One arm carries one motor of a quadcopter, and is the first thing to bend in a crash. The same part must fit all four corners.
- Datum: motor axis; distances run inward along the arm, in mm.
- The motor stands on top with M3 screws from below, on a 19 square. A 16 square and a 19 circle must fit too.
- The motor's end screw, with a 7 mm washer, is reached from below. The motor draws cooling air through its foot.
- Two plates grip the root from 133 inward, with M3 screws at 141 and 156. The opposite arm is its mirror image about a plane that crosses this axis at 168.
- Three 3 mm leads lie side by side on top. A foot 30 × 12 is stuck underneath at 52.
- Lift: 27 N at the motor.
- 1,600 a year, cheap to replace.

Lift of 27 N makes 3.6 N m where the plates take hold. A solid bar 12.5 × 6 mm has a section modulus of 75 mm³, so it sees 48 MPa and bends 1.3 mm. In 7075-T6 that leaves a wide margin for knocks, and the 12.5 mm width also suits the leads and the foot.

Four diagonal slots, 3.2 mm wide, cover all three screw patterns. A 9 mm hole passes the washer, and four vents between the slots let air into the motor. Bending is small near the motor, so the pad is pocketed from below to a 0.8 mm skin; the bar stays solid.

The root tapers to a rounded tip about 163 mm in, short of the opposite arm. The outline is symmetrical about its axis, so one part serves every corner. Milling from 6 mm plate keeps a spare cheap.

CAD program (FreeCAD, mm):

```python
"""Arm."""

import math
import FreeCAD as App
import Part
from FreeCAD import Vector

M3_CLEAR = 3.2
ARM_T = 6
SKIN = 0.8
ARM_W = 12.5
ARM_EDGE = [(35.5, 0, 3), (26, 8.5, 20), (15, 12.3, 4), (10, 15.5, 4), (1, 12, 6), (-9, 15.5, 5), (-19, 9, 12), (-34, ARM_W / 2, 40), (-126, ARM_W / 2, 30), (-141, 7.5, 20), (-178, 0, 3.8)]
ROOT_HOLES = (141, 156)
BAY_R = 2.1
PAD_BAYS = [[(13, 11.2), (25, 7.3), (33.5, 0)], [(-13, 8.8), (-35, 4.3)]]  # under the motor pad only; the beam is solid
VENT, VENT_AT = (4.6, 8), 8.4
MOTOR_SQUARE, MOTOR_CIRCLE, SHAFT_RELIEF = 19, 19, 9  # the slots take the standard motor patterns: 19 mm circle, 16 x 16 and 19 x 19


def outline(corners):
    points = [Vector(x, y, 0) for x, y, r in corners]
    arcs = []
    for i, (x, y, r) in enumerate(corners):
        p = points[i]
        back = (points[i - 1] - p).normalize()
        ahead = (points[(i + 1) % len(points)] - p).normalize()
        half = back.getAngle(ahead) / 2
        setback = r / math.tan(half)
        middle = p + (back + ahead).normalize() * (r / math.sin(half) - r)
        arcs.append((p + back * setback, middle, p + ahead * setback))
    edges = []
    for i, arc in enumerate(arcs):
        edges.append(Part.Arc(*arc).toShape())
        edges.append(Part.LineSegment(arc[2], arcs[(i + 1) % len(arcs)][0]).toShape())
    return Part.Face(Part.Wire(edges))


def arm_outline():
    return outline(ARM_EDGE + [(x, -y, r) for x, y, r in ARM_EDGE[::-1] if y])


def arm_bays():
    return [outline([(x, y, BAY_R) for x, y in bay + [(x, -y) for x, y in bay[::-1] if y]]) for bay in PAD_BAYS]


def motor_slot():
    inner, outer = MOTOR_CIRCLE / 2, MOTOR_SQUARE / math.sqrt(2)
    r = M3_CLEAR / 2
    edges = [
        Part.LineSegment(Vector(inner, -r, 0), Vector(outer, -r, 0)),
        Part.Arc(Vector(outer, -r, 0), Vector(outer + r, 0, 0), Vector(outer, r, 0)),
        Part.LineSegment(Vector(outer, r, 0), Vector(inner, r, 0)),
        Part.Arc(Vector(inner, r, 0), Vector(inner - r, 0, 0), Vector(inner, -r, 0)),
    ]
    return Part.Face(Part.Wire([e.toShape() for e in edges]))


def vent():
    dx, dy = VENT[0] / 2, VENT[1] / 2
    return outline([(VENT_AT + x, y, BAY_R) for x, y in [(-dx, -dy), (dx, -dy), (dx, dy), (-dx, dy)]])


up = Vector(0, 0, 1)
arm = arm_outline().extrude(up * ARM_T)

cuts = [Part.makeCylinder(SHAFT_RELIEF / 2, ARM_T)]
slot_cut = motor_slot().extrude(up * ARM_T)
vent_cut = vent().extrude(up * ARM_T)
for angle in (0, 90, 180, 270):
    cuts.append(slot_cut.rotated(Vector(0, 0, 0), up, angle + 45))
    cuts.append(vent_cut.rotated(Vector(0, 0, 0), up, angle))
cuts += [bay.extrude(up * (ARM_T - SKIN)) for bay in arm_bays()]
cuts += [Part.makeCylinder(M3_CLEAR / 2, ARM_T, Vector(-inward, 0, 0)) for inward in ROOT_HOLES]

result = arm.cut(cuts)
Part.show(result)
```
